Two rollers at the foot of a jib's post run on the machine's column. A shelf holds the lower ends of their pins. This part holds the upper ends.

Distances are from the column's axis, x toward the post:
- Column: 215.9 mm diameter. The part travels round it and mustn't touch.
- Post: rectangular tube with 6 mm corners, 101.6 mm deep and 50.8 mm wide, front face at x = 163.
- Pins: upright, with a 22 mm neck at this level, at x = 132.5 and y = 61.2 to either side. The necks must be free to slide lengthwise. Each is 12.5 mm long, between the pin's head above and the hexagon of an eccentric sleeve below, which sets the roller against the column.
- The part's underside is 75.7 mm above the shelf's top face. The roller's middle is 31 mm above that face.
- One roller at a time may carry 13.5 kN.
- One per machine, 200 a year.

By levers, the upper end of a pin takes 13.5 kN x 35.8 / 85.2 = 5.7 kN. A flat plate in its own plane is the stiffest way to bring that to the post, so I laser-cut it from 9.5 mm S235. On a 22 mm neck the pressure is then only 27 MPa.

The plate forks round the post with 0.2 mm of gap on each face and is welded there. The fork is open at the back, so the plate slides on from the column's side. It ends 25 mm short of the post's rear face.

Toward the column the edge is an arc of 118 mm radius, which keeps 10 mm clear all the way round. On the centre line 45 mm of plate remains between that arc and the fork.

The pin holes are reamed in line with the shelf's once both are welded on. Otherwise weld shrinkage would tilt the rollers. The program shows them at their finished 22 mm; the laser cuts them at 20 mm, so that they can be bored true before the reamer.

The part in build123d (millimetres):

```python
"""Roller yoke."""

from math import cos, radians, sin
from build123d import *

T10 = 9.53
TUBE = 50.8
CORNER = 6
COLUMN_D = 215.9
JIB_H = 101.6
POST_X = 163
ROLLER_D = 76
ROLLER_ANGLE = 24
ECCENTRIC = 2
ROLLER_PIN_D = 16
ROLLER_X, ROLLER_Y = ((COLUMN_D + ROLLER_D) / 2 * f(radians(ROLLER_ANGLE)) for f in (cos, sin))
ROLLER_PIN_X, ROLLER_PIN_Y = ROLLER_X - ECCENTRIC * sin(radians(ROLLER_ANGLE)), ROLLER_Y + ECCENTRIC * cos(radians(ROLLER_ANGLE))
YOKE_GAP = 1.5  # over the eccentric, and again under the pin's head
ROLLER_NECK = (22, T10 + 2 * YOKE_GAP)
fork = True

front, back, half = ROLLER_X - 22, POST_X + JIB_H - (25 if fork else 0), ROLLER_Y + 24
with BuildPart() as plate:
    with BuildSketch() as outline:
        Polygon((front, -half), (ROLLER_X + 22, -half), (back, -TUBE / 2 - 14), (back, TUBE / 2 + 14), (ROLLER_X + 22, half), (front, half), align=None)
        fillet(outline.vertices().filter_by(lambda v: abs(v.Y) > ROLLER_Y), 18)
        Circle(COLUMN_D / 2 + 10, mode=Mode.SUBTRACT)
        if fork:
            with Locations((POST_X + JIB_H / 2, 0)):
                RectangleRounded(JIB_H + 0.4, TUBE + 0.4, CORNER, mode=Mode.SUBTRACT)
        with Locations((ROLLER_PIN_X, ROLLER_PIN_Y), (ROLLER_PIN_X, -ROLLER_PIN_Y)):
            Circle((ROLLER_NECK[0] if fork else ROLLER_PIN_D) / 2, mode=Mode.SUBTRACT)
    extrude(amount=T10)

result = plate.part
```
